- Front panel of a pull-out labware platform: it carries the finger pull, and keeps the hand off the plates behind.
- Datum: platform's front face y = 0, its middle x = 0, its underside z = 0.
- The platform's edge is 12 mm high and ends at x = 208.
- A neighbouring panel ends at x = -67; its lower edge is at z = -10.
- The pull sits on the front at x = 20, z = 51, with two M3 threads 36 mm apart.
- Tube racks begin 11 mm behind the front face; the plates behind them reach z = 52.
- The platform travels 270 mm forward over a door sill at z = -21.
- The pull takes up to 30 N, straight forward.
- Wiped with 70% ethanol, exposed to UV.
- 300 a year.

The pull sits 45 mm above the middle of the platform's edge, so this panel is a short lever and needs thickness more than shape. I take flat 3 mm aluminium sheet. If a 60 mm wide strip carries the 30 N, its stress is 30 x 45 / 90 = 15 MPa and the pull gives 0.1 mm. In 1.5 mm sheet it would give 0.8 mm and feel loose.

Three M4 screws enter the platform's edge. Two stand 30 mm to either side of the pull, where the load is, and the third holds the far end at x = 190.

The panel is 274.5 x 71 mm. Its upper edge at z = 61 is 9 mm above the plates. The lower edge lines up with the neighbour's and passes the sill by 11 mm. On the left 0.5 mm stays free.

A laser cuts outline and holes in one go, with no bends, and black anodising stands the wiping.

The model, in CadQuery:

```python
"""Apron, drawn flat: x is the brief's x, y is height with the platform's underside at y = 154,
and z runs forward from the platform's front face."""

import cadquery as cq

DECK = 126
RAIL_H15 = 28
TABLE = (-208, 208, 92, 500)
TABLE_T = 12
TABLE_Z = DECK + RAIL_H15
TIP_X = -136
STAND_W = 138
APRON_SCREWS = (-10, 50, 190)
APRON_T = 3
PULL = (20, 205)


def row(pitch, count, at=0):
    return [at + pitch * (k - (count - 1) / 2) for k in range(count)]


x0, x1 = TIP_X + STAND_W / 2 + 0.5, TABLE[1]
y0, y1 = TABLE_Z - 10, PULL[1] + 10

result = (
    cq.Workplane("XY", origin=(x0, y0, 0))
    .box(x1 - x0, y1 - y0, APRON_T, centered=False)
    .edges("|Z")
    .fillet(2)
    .faces(">Z")
    .workplane(origin=(0, 0, 0))
    .pushPoints([(x, TABLE_Z + TABLE_T / 2) for x in APRON_SCREWS])
    .hole(4.5)
    .faces(">Z")
    .workplane(origin=(0, 0, 0))
    .pushPoints([(x, PULL[1]) for x in row(36, 2, PULL[0])])
    .hole(3.4)
)
```
